Seven of these racks in line let a pinion drive an 850 kg robot carriage along its bed. The pinion has 20 teeth of module 3 at 20°. Its axis stands upright, 56.6 mm from the shoulder that the rack's back rests against, and its 29 mm face begins 1 mm above the rack's seat. The seat has M8 threads 11 mm from the shoulder, every 122.5 mm without a break from one rack to the next. Peak thrust is 8 kN in both directions. The pitch must carry on across every joint, and fitters set the racks on site. Grinding dust is about, though a roof keeps most of it off. Yearly need: 700.

Thrust, wear and an unbroken pitch are what count here. I saw 30 mm square C45 bar, drill it, cut the teeth, harden it, and grind back and underside, which leaves 29.6. The pitch line then lies 26.6 from the back, as the pinion asks. At 8 kN on one tooth the root sees about 8,000 / (29.6 × 3 × 0.48) = 190 MPa.

Seventy-eight teeth make 735.1 mm, close to six screw pitches (735). The small difference adds up along the row, so the holes are 9.5 for M8. Six class 12.9 screws at 28 kN each, with friction of 0.15, hold 25 kN, three times the thrust.

Both ends are cut in the middle of a tooth gap and 0.2 short. A gauge rack laid across the 0.4 joint can then set the pitch. The screw heads sink 9 deep, and their 15 mm counterbores stay 4 mm clear of the tooth roots.

CAD program (FreeCAD, mm):

```python
"""Rack. Module 3; the teeth point along +y."""

import math
import FreeCAD as App
import Part
from FreeCAD import Vector

Z = Vector(0, 0, 1)


def grid(xs, ys, zs):
    """Every place that these coordinates give; each is a number or a list."""
    xs, ys, zs = ([v] if isinstance(v, (int, float)) else v for v in (xs, ys, zs))
    return [Vector(x, y, z) for x in xs for y in ys for z in zs]


def row(count, pitch, middle=0):
    return [middle + (k - (count - 1) / 2) * pitch for k in range(count)]


MODULE = 3
RACK_TEETH = 78
RACK_BAR = 30
RACK_GAP = 0.4
RACK = RACK_BAR - 0.4  # back and underside are ground after hardening
RACK_LINE = RACK - MODULE
RACK_L = RACK_TEETH * MODULE * math.pi
RACK_SCREWS, RACK_SCREW_PITCH, RACK_SCREW_Y, RACK_SINK = 6, 122.5, 11, 9  # their friction holds 25 kN, three times the peak thrust


def moved(spots, by):
    return [p + by for p in spots]


def drill(spots, up, d, depth):
    """A plain hole."""
    return [Part.makeCylinder(d / 2, depth, p, -up) for p in spots]


def counterbore(spots, up, d, height):
    """A flat seat for a screw's head at each spot, cleared for this height above it."""
    return drill(moved(spots, up * height), up, d, height)


pitch, slope = MODULE * math.pi, math.tan(math.radians(20))
end = (RACK_L - RACK_GAP) / 2
root = RACK_LINE - 1.25 * MODULE

points = [Vector(end, 0, 0), Vector(-end, 0, 0), Vector(-end, root, 0)]
for x in row(RACK_TEETH, pitch):
    for side, h in ((-1, -1.25 * MODULE), (-1, MODULE), (1, MODULE), (1, -1.25 * MODULE)):
        points.append(Vector(x + side * (pitch / 4 - h * slope), RACK_LINE + h, 0))
points += [Vector(end, root, 0), points[0]]
rack = Part.Face(Part.makePolygon(points)).extrude(Z * RACK)

seats = grid(row(RACK_SCREWS, RACK_SCREW_PITCH), RACK_SCREW_Y, RACK - RACK_SINK)
rack = rack.cut(counterbore(seats, Z, 15, RACK_SINK))
rack = rack.cut(drill(moved(seats, Z * RACK_SINK), Z, 9.5, RACK))

result = rack
Part.show(result)
```
